Something must bind the layers of a small salt water cell and keep them wet for a 15 minute run. Lengths in mm from the front end of the cathode, the top layer.

- Stack: 13 wide and 3 high when loose. The cathode is 52 long and needs air on part of its upper face.
- The metal strip at the bottom is pulled out by hand at the front and replaced, so the hold must be light and springy.
- Clips take both ends; the space between them runs from 0 to 47.
- The cell lies loose on a flat wooden deck.
- Pupils wet it with a dropper, using salt water of up to 20%.
- 20,000 a year, closed by hand at the works.

One piece of felt can both grip and store water. It is 1 mm thick, laser-cut as a flat blank of about 44 x 30 mm and pulled once round the stack. With some four fifths of its volume empty it holds about 1 ml of brine. Whether that lasts 15 minutes is to be tested.

The inside height is 2.8 mm for a 3 mm stack. That 0.2 mm of squeeze presses the layers together, yet felt gives enough for the spent strip to be drawn out.

The band is 30 mm wide and lies from 13 to 43, clear of both clips. That leaves 22 mm of the cathode's top free of felt. A wider band would store more water but cover more of it.

The ends overlap by 10 mm for glue. The lap lies underneath, so the top stays one layer thick and the cell rests on the double layer.

CAD program (FreeCAD, mm):

```python
"""Wrap. One turn of felt, pulled tight round the stack, which lies on z = 0; the ends are lapped and glued underneath.
The front is towards -y, and y = 0 is the middle of the band, 28 behind the cathode's front end."""

import FreeCAD as App
import Part
from FreeCAD import Vector

CELL_W = 12
ANODE_T = 0.5
CATHODE_T = 2
SEPARATOR_T = 0.25
SEPARATOR_W = CELL_W + ANODE_T + 2 * SEPARATOR_T
WRAP_L = 30
WRAP_T = 1
WRAP_R = WRAP_T
WRAP_LAP, GLUE_LINE = 10, 0.1  # the lap is shut with hot-melt glue
WRAP_SQUEEZE = 0.2  # the wrap is this much lower inside than the stack
STACK_H = ANODE_T + 2 * SEPARATOR_T + CATHODE_T


def wrap_path(offset):
    """The middle of the felt, in x and z, from its inner end, moved outwards by offset."""
    side, top, inner = (SEPARATOR_W + WRAP_T) / 2, STACK_H - WRAP_SQUEEZE + WRAP_T / 2, -WRAP_T / 2
    outer = inner - WRAP_T - GLUE_LINE
    side, top, inner, outer = side + offset, top + offset, inner - offset, outer - offset
    return [(-WRAP_LAP / 2, inner), (side, inner), (side, top), (-side, top), (-side, outer), (WRAP_LAP / 2, outer)]


def corner_edges(shape, side):
    """The edges along y at x = -side and x = side."""
    return [
        e
        for e in shape.Edges
        if abs(e.CenterOfMass.y) < 0.01 and abs(abs(e.CenterOfMass.x) - side) < 0.01
    ]


outline = wrap_path(WRAP_T / 2) + wrap_path(-WRAP_T / 2)[::-1]
points = [Vector(x, -WRAP_L / 2, z) for x, z in outline]
wrap = Part.Face(Part.makePolygon(points + points[:1])).extrude(Vector(0, WRAP_L, 0))
wrap = wrap.makeFillet(WRAP_R + WRAP_T, corner_edges(wrap, SEPARATOR_W / 2 + WRAP_T))
wrap = wrap.makeFillet(WRAP_R, corner_edges(wrap, SEPARATOR_W / 2))

result = wrap
Part.show(result)
```
